Three small pressure regulators and, below them, a holder for three throttles need a shelf on a press tool. The shelf lies on the 15 mm wide top edge of an aluminium bracket that has two M4 threads 49 mm apart on the edge's middle line. From the midpoint between them, x to the right and y up the page in plan: the regulators stand on top, held by M3 screws from above at y −40.5 and x −26.3, −18.7, −12.3, −4.7, 1.7 and 9.3. The holder hangs underneath on M3 screws from below at x 0.5, y −12.5 and −60.5. Each group partly covers the other's screws, so none may come out on the far side. Someone may lean on a knob at y −62.5 with 30 N. One per tool, 20 tools a year.

The small threads decide this part. With screws entering from both sides and none allowed through, the plate itself must hold them. In 4 mm stainless steel the M3 screws grip 3 to 3.5 mm, six or seven turns, in metal hard enough to be undone now and then without inserts.

The blank is 61 × 75 mm with 3 mm corners, cut by laser with its two 4.5 mm mounting holes. The eight M3 holes are then drilled and tapped in a jig, because a clean thread needs a truer hole than the laser leaves.

Stiffness follows from that thickness. A 30 N push on a knob acts 55 mm in front of the bracket and gives about 10 MPa at its edge. The plate stays flat, with no bend, so regulators and holder both lie on plain faces. It is tumbled to take off the burrs.

The model, in build123d:

```python
"""Regulator plate. The origin is the middle of its underside, at y -32 from the midpoint between the bracket's two threads; z points up."""

from build123d import *

CLEARANCE = {3: 3.4, 4: 4.5, 5: 5.5, 6: 6.6, 8: 9.0}  # ISO 273 medium
COLLAR_T = 10
FLANGE_T = 10
BAR_L = 151
BAR_Y = COLLAR_T + FLANGE_T
BRACKET_T = 15
POCKET_DEPTH = 12
BRACKET_FRONT = BAR_Y + BAR_L - POCKET_DEPTH
BRACKET_BACK = BRACKET_FRONT + BRACKET_T
BRACKET_MID = BRACKET_BACK - BRACKET_T / 2
FLAT_T = 4
SHEET_CORNER = 3
SHELF_XS = (144, 205)
SHELF_YS = (97, 172)
SHELF_SCREW_XS = (150, 199)
SHELF_SCREW = 4
REGULATOR_X, REGULATOR_Y, REGULATOR_PITCH, REGULATORS = 152, 104, 14, 3
REGULATOR_SCREW = 3
REGULATOR_SCREW_X = 3.8
REGULATOR_SCREW_Y = 22
REGULATOR_XS = [REGULATOR_X + k * REGULATOR_PITCH for k in range(REGULATORS)]
HOLDER_X = 175
HOLDER_Y = 130
HOLDER_SCREW_PITCH = 48
SHELF_AT = (sum(SHELF_XS) / 2, sum(SHELF_YS) / 2)
REGULATOR_SCREWS = [(x + side * REGULATOR_SCREW_X, REGULATOR_Y + REGULATOR_SCREW_Y) for x in REGULATOR_XS for side in (-1, 1)]
HOLDER_SCREWS = [(HOLDER_X, HOLDER_Y + side * HOLDER_SCREW_PITCH / 2) for side in (-1, 1)]
SHELF_TAPS = [(x - SHELF_AT[0], y - SHELF_AT[1]) for x, y in REGULATOR_SCREWS + HOLDER_SCREWS]
SHELF_HOLES = [(x - SHELF_AT[0], BRACKET_MID - SHELF_AT[1]) for x in SHELF_SCREW_XS]

with BuildPart() as plate:
    with BuildSketch():
        RectangleRounded(SHELF_XS[1] - SHELF_XS[0], SHELF_YS[1] - SHELF_YS[0], SHEET_CORNER)
    extrude(amount=FLAT_T)
    with Locations(SHELF_HOLES):
        Hole(CLEARANCE[SHELF_SCREW] / 2)
    with Locations(SHELF_TAPS):
        Hole(REGULATOR_SCREW / 2)

result = plate.part
```
